This shaft joins a hollow gearbox to a robot's forearm and runs in the bearing that carries it. Distances are from the gearbox's output face, going forward.

- The output disc is 76 mm across and has twelve M4 threads on a 57 mm circle. It has no bearing of its own, and stands 4 mm proud of the gearbox's housing.
- The bearing's inner ring has an 80 mm bore and lies from 10 to 26 mm.
- The forearm's tube slips over the shaft's end with an 80.1 mm bore and presses on that ring. Its inner floor is at 39.2 mm, with holes for twelve M5 screws on a 68 mm circle.
- A plastic cable liner, 27 mm across, runs through the middle. Its collar, 42 × 3 mm, must be trapped at the front.
- Peak torque is 90 N m, and tilt in a crash up to 1,640 N m.
- Grease must not escape along either joint.
- 300 a year.

Two screw circles, a bearing seat and a cable way share one short shaft, so it is turned from C45 bar and then drilled.

At the back a 3 mm deep recess of 76 mm centres it on the output disc. A collar of 88 mm gives the bearing its shoulder, and the 80 mm journal runs on to 39 mm. That is 0.2 mm short of the tube's floor, so the M5 screws clamp the bearing's ring. In a crash the hardest-pulled one takes 4 × 1,640 / (12 × 0.068) = 8 kN, which an M5 of grade 12.9 bears.

The M4 heads go down 8 mm bores, 32 mm deep, onto a 7 mm floor. Turning the M5 circle by 15° puts its threads between those bores, with about 3 mm of steel left.

One O-ring groove lies in the rear face and one round the journal. The 38 mm bore clears the liner, and a 3 mm counterbore takes its collar.

CAD program (CadQuery, mm):

```python
"""Roll shaft. Forward is +Z, and the gearbox's output face lies at z = 51."""

import cadquery as cq

LEAD_IN = 0.5  # chamfer at every seat and spigot
PITCH = {3: 0.5, 4: 0.7, 5: 0.8, 6: 1, 8: 1.25, 10: 1.5, 12: 1.75, 16: 2}  # ISO 261 coarse
CLEAR = {3: 3.4, 4: 4.5, 5: 5.5, 6: 6.6, 8: 9, 10: 11, 16: 18}
GROOVE_W = 2.8
GROOVE_DEPTH = 1.55
ROLL_SEAT = 30
ROLL_BEARING_X, ROLL_SHAFT_END, ROLL_SHAFT_BORE, ROLL_SHAFT_PILOT = 61, 90, 38, 3
ROLL_BEARING = (80, 120, 16)
OUTPUT_4_SEAL = 66
ROLL_SHAFT_SEAL_X = 85

# hollow unit 25, whose output the roll bearing carries
WAVE_4_OUT_D, WAVE_4_OUT = 76, 21
WAVE_4_OUT_PCD, WAVE_4_OUT_N, WAVE_4_OUT_M = 57, 12, 4


def tap_drill(d, pitch):
    return round(d - pitch + 0.01, 1)


def ring_groove(d, z):
    """The corners of an O-ring's groove round a spigot, going up."""
    low, high = z - GROOVE_W / 2, z + GROOVE_W / 2
    return [(d, low), (d - 2 * GROOVE_DEPTH, low), (d - 2 * GROOVE_DEPTH, high), (d, high)]


OUTPUT_4_X, LINER_COLLAR = ROLL_SEAT + WAVE_4_OUT, (42, 3)
ROLL_SHAFT_START = OUTPUT_4_X - ROLL_SHAFT_PILOT

# turned profile of (diameter, z)
profile = [
    (ROLL_SHAFT_BORE, OUTPUT_4_X),
    (WAVE_4_OUT_D, OUTPUT_4_X),
    (WAVE_4_OUT_D, ROLL_SHAFT_START),
    (88, ROLL_SHAFT_START),
    (88, ROLL_BEARING_X),
    (ROLL_BEARING[0], ROLL_BEARING_X),
    *ring_groove(ROLL_BEARING[0], ROLL_SHAFT_SEAL_X),
    (ROLL_BEARING[0], ROLL_SHAFT_END),
    (LINER_COLLAR[0], ROLL_SHAFT_END),
    (LINER_COLLAR[0], ROLL_SHAFT_END - LINER_COLLAR[1]),
    (ROLL_SHAFT_BORE, ROLL_SHAFT_END - LINER_COLLAR[1]),
]

piece = (
    cq.Workplane("XZ")
    .polyline([(d / 2, z) for d, z in profile])
    .close()
    .revolve(360, (0, 0), (0, 1))
)

# lead-ins at both ends and at the rear of the bore
piece = piece.faces("<Z").edges().chamfer(LEAD_IN)
piece = piece.faces(">Z").edges().chamfer(LEAD_IN)
piece = (
    piece.edges("%CIRCLE")
    .edges(cq.selectors.RadiusNthSelector(0))
    .edges("<Z")
    .chamfer(LEAD_IN)
)

# screws, with head room
piece = (
    piece.faces(">Z")
    .workplane(origin=(0, 0, ROLL_SHAFT_END))
    .polarArray(WAVE_4_OUT_PCD / 2, 0, 360, WAVE_4_OUT_N)
    .cboreHole(CLEAR[WAVE_4_OUT_M], 8, ROLL_SHAFT_END - OUTPUT_4_X - 7)
)

# tube screws
piece = (
    piece.faces(">Z")
    .workplane(origin=(0, 0, ROLL_SHAFT_END))
    .polarArray(68 / 2, 15, 360, 12)
    .cboreHole(tap_drill(5, PITCH[5]), 5, 14, depth=14 + 3 * PITCH[5])
)

# The groove in the output's face for an O-ring
groove_d = OUTPUT_4_SEAL - 1
groove = (
    cq.Workplane("XY", origin=(0, 0, OUTPUT_4_X))
    .circle(groove_d / 2 + GROOVE_W)
    .circle(groove_d / 2)
    .extrude(GROOVE_DEPTH)
)

result = piece.cut(groove)
```
